- Covers the rear and half the top of a turning rope drum beside a walkway.
- Datum: floor, drum axis, and the guard's inner end, beside the gearbox, always taken where it stands on the floor.
- The drum axis lies 434 mm above the floor; its flanges are Ø600 and end 1,185 mm from the inner end.
- The front cover's sheet meets this one 820 mm above the floor, straight over the axis.
- A 22 mm rope leaves rearward. At 350 mm behind the axis it is 746 mm high and wanders between 931 and 1,071 mm from the inner end. It runs on into a duct 230 mm wide, centred at 1,010 mm.
- Alongside the guard, a motor's nearest side stands 529 mm behind the axis.
- The gearbox's side stands 120 mm inward of the guard's inner end; the bolts on its foot rise 64 mm above the floor. In between, 40 to 95 mm inward of that end, turn the drum's inner flange and its coupling, both Ø600.
- A step 150 mm deep and 400 mm long is fixed to the rear face; a person puts 1.5 kN on it.
- 40 a year.

One sheet with one bend makes both rear wall and half roof, with no seam to weld between them. It is S235, laser cut and folded, 1,308 mm long so that it reaches from the gearbox past the drum's outer flange. The wall stands 350 mm behind the axis, 48 mm clear of the flanges, and leaves room for the step in front of the motor.

On the floor the sheet ends at the datum, but above that it reaches 114 mm further in, to 6 mm from the gearbox. Without this the drum's inner flange, its bolts and the coupling would turn uncovered in a gap of 120 mm, within reach of a hand or a foot. Even through a gap of 10 mm a finger could touch the coupling, 48 mm behind the sheet. The longer part starts 70 mm above the floor, 6 mm over the bolts on the gearbox's foot. That foot fills most of the notch, and what stays open lies some 200 mm from the flange and coupling.

The front cover's designer is asked for the same 114 mm and the same notch, and for a piece that closes the corner above the gearbox, whose front top edge is rounded away.

The step sets the thickness. Its load acts 77 mm from the sheet: 1,500 × 77 / (400 × 4² / 6) = 108 MPa. A 3 mm sheet would stand at about 190 MPa, too near yield for something people climb on.

The rope leaves through a slot 220 × 50 mm, centred 746 mm up. That gives 14 mm above and below the rope and covers its sideways travel, while the slot still lies wholly within the 230 mm duct.

The model, in build123d:

```python
"""Drum guard back."""

import functools
from typing import NamedTuple
from build123d import *

Z = Vector(0, 0, 1)
BOTH = (-1, 1)
S235 = "mild steel S235"
YELLOW = "#f5bd0c paint"


class Fold(NamedTuple):
    """Folded sheet: the middle line of its section, thickness, inner radius and length along the bends."""
    line: list
    t: float
    r: float
    length: float


def outline(points):
    """A sketch through corners (x, y) or (x, y, radius)."""
    with BuildSketch() as sketch:
        Polygon(*[p[:2] for p in points], align=None)
        for x, y, r in (p for p in points if len(p) > 2 and p[2]):
            fillet(sketch.vertices().sort_by_distance((x, y, 0))[0], r)
    return sketch.sketch


def folded(fold, holes=()):
    """Folded sheet, its bends along Z. holes: (flange, distance from the flange's first corner, z, diameter), and a slot's length."""
    points = [Vector(*p) for p in fold.line]
    ways = [(b - a).normalized() for a, b in zip(points, points[1:])]
    faces = {}
    for side in BOTH:
        faces[side] = []
        for p, a, b in zip(points, [ways[0], *ways], [*ways, ways[-1]]):
            q, turn = p + Z.cross(a + b) * (side * fold.t / 2 / (1 + a.dot(b))), a.cross(b).Z
            faces[side].append((q.X, q.Y, 0 if a is b else fold.r if turn * side > 0 else fold.r + fold.t))
    with BuildPart() as part:
        extrude(outline(faces[-1] + faces[1][::-1]), fold.length / 2, both=True)
        for flange, along, z, d, *slot in holes:
            with BuildSketch(Plane(points[flange] + ways[flange] * along + Z * z, x_dir=Z, z_dir=Z.cross(ways[flange]))):
                SlotOverall(*slot, d) if slot else Circle(d / 2)
            extrude(amount=fold.t, both=True, mode=Mode.SUBTRACT)
    return part.part


PIECES = {}


def listed(name, entry):
    PIECES[name] = entry
    return functools.cache


def made(name, material, finish, **more):
    return listed(name, {"folder": name.lower().replace(" ", "_"), "material": material, "finish": finish, **more})


SHEAVE_D = 440
FALL_Y = 1130  # middle of each lifting beam sheave
LIVE_Y = {1: FALL_Y - SHEAVE_D / 2, -1: FALL_Y + SHEAVE_D / 2}  # where the front and the rear ropes come down
DRUM_X = -1150
DUCT_X = DRUM_X + 365
DRUM_GUARD_H = 820
DRUM_GUARD_T = 4
DRUM_GUARD_X = {1: DUCT_X, -1: DRUM_X - 350}
DRUM_GUARD_Y = 937
DRUM_GUARD_L = 1194  # on the floor
GUARD_REACH, FOOT_NOTCH = 114, 70  # how much further it reaches toward the gearbox, and from what height, over the gearbox's foot and bolts
DRUM_GUARD_FRONT, DRUM_GUARD_BACK = (Fold([(x, 0), (x, DRUM_GUARD_H), (DRUM_X, DRUM_GUARD_H)], DRUM_GUARD_T, 6, DRUM_GUARD_L) for x in DRUM_GUARD_X.values())
REAR_GUARD_W = 230


def drum_guard_back(side):
    """side: the end along Z at which the gearbox stands."""
    shift = side * GUARD_REACH / 2
    sheet = folded(DRUM_GUARD_BACK._replace(length=DRUM_GUARD_L + GUARD_REACH), [(0, 746, side * (DRUM_GUARD_Y - LIVE_Y[-1]) - shift, 50, REAR_GUARD_W - 10)])
    with BuildPart() as part:
        add(Pos(0, 0, shift) * sheet)
        with Locations((DRUM_GUARD_X[-1], 0, side * (DRUM_GUARD_L / 2 + GUARD_REACH))):
            Box(4 * DRUM_GUARD_T, 2 * FOOT_NOTCH, 2 * GUARD_REACH, mode=Mode.SUBTRACT)
    return part.part


@made("Drum guard back", S235, YELLOW)
def make_drum_guard_back():
    """The rear rope leaves through its slot, into the duct behind.

    X points forward, with the drum axis at DRUM_X; Y points up from the floor. Z runs along the drum
    from the middle of the guard's edge on the floor, whose inner end, beside the gearbox, lies at Z = +597.
    """
    return drum_guard_back(1)


result = make_drum_guard_back()
```
